An encoder cover is screwed to the flat rear face of a motor, and this part must keep the joint to IP65 at about 100 °C, with oil mist outside. Both faces are 80 mm square with hollow corners that start 26.5 mm from the centre lines and have a 5 mm root radius. From the common axis, a centring ring 70 mm in diameter stands through the joint, and four M3 screws pass at (-20.7, 34.2) and every 90° on. Bolt recesses 7.5 mm across open into the joint at (21.5, 35), also every 90°; they must stay shut off from the encoder's room. The faces may stand up to 1 mm apart. Production is 20,000 a year.

A flat joint with a broad face needs no moulded seal, so I cut this from sheet with a steel-rule die. Hydrogenated nitrile stands both the oil and a steady 100 °C, where ordinary nitrile is at its limit.

The sheet is 0.6 mm thick and closes to 0.5 mm, a squeeze of 17%. The outside follows the two faces, hollow corners included. The inner hole is 70.4 mm, 0.2 mm clear of the centring ring all round, so the gasket drops on and centres itself. Screw holes are 3.4 mm.

There are no holes over the bolt recesses: the rubber covers them. Between each recess and the inner hole lies a band 2.1 mm wide at its narrowest, which keeps water that creeps along a bolt out of the encoder's room.

The part in build123d (millimetres):

```python
"""Cover gasket."""

import math
from build123d import *

FRAME = 80
SIDE = FRAME / 2
HOLLOW, HOLLOW_R, EDGE_R = 26.5, 5, 2.5  # the corners are hollow from here, for the heads of ISO 4762 M6 mounting screws
CLEAR = {3: 3.4, 4: 4.5}  # clearance holes, ISO 273 medium
PILOT_D = 70
GASKET_T = 0.6
GASKET_ID = PILOT_D + 0.4
COVER_SCREW_AT = (-20.7, 34.2)


def turned(point, degrees):
    """A point of the plane, turned about the origin."""
    c, s = math.cos(math.radians(degrees)), math.sin(math.radians(degrees))
    return (point[0] * c - point[1] * s, point[0] * s + point[1] * c)


def pinwheel(point, z=0):
    """The same place on each of the four sides."""
    return [(*turned(point, 90 * k), z) for k in range(4)]


def body_outline(inset=0, edge_r=EDGE_R):
    """The square with hollow corners that the gasket shares with both faces."""
    with BuildSketch() as outline:
        for angle in (0, 90):
            Rectangle(FRAME - 2 * inset, 2 * (HOLLOW - inset), rotation=angle)
        fillet([v for v in outline.vertices() if math.hypot(v.X, v.Y) > SIDE], edge_r)
        fillet([v for v in outline.vertices() if math.hypot(v.X, v.Y) < SIDE], HOLLOW_R + inset)
    return outline.sketch


def gasket_outline():
    with BuildSketch() as outline:
        add(body_outline())
        Circle(GASKET_ID / 2, mode=Mode.SUBTRACT)
        with Locations(*pinwheel(COVER_SCREW_AT)):
            Circle(CLEAR[3] / 2, mode=Mode.SUBTRACT)
    return outline.sketch


with BuildPart() as gasket:
    extrude(gasket_outline(), GASKET_T)

result = gasket.part
```
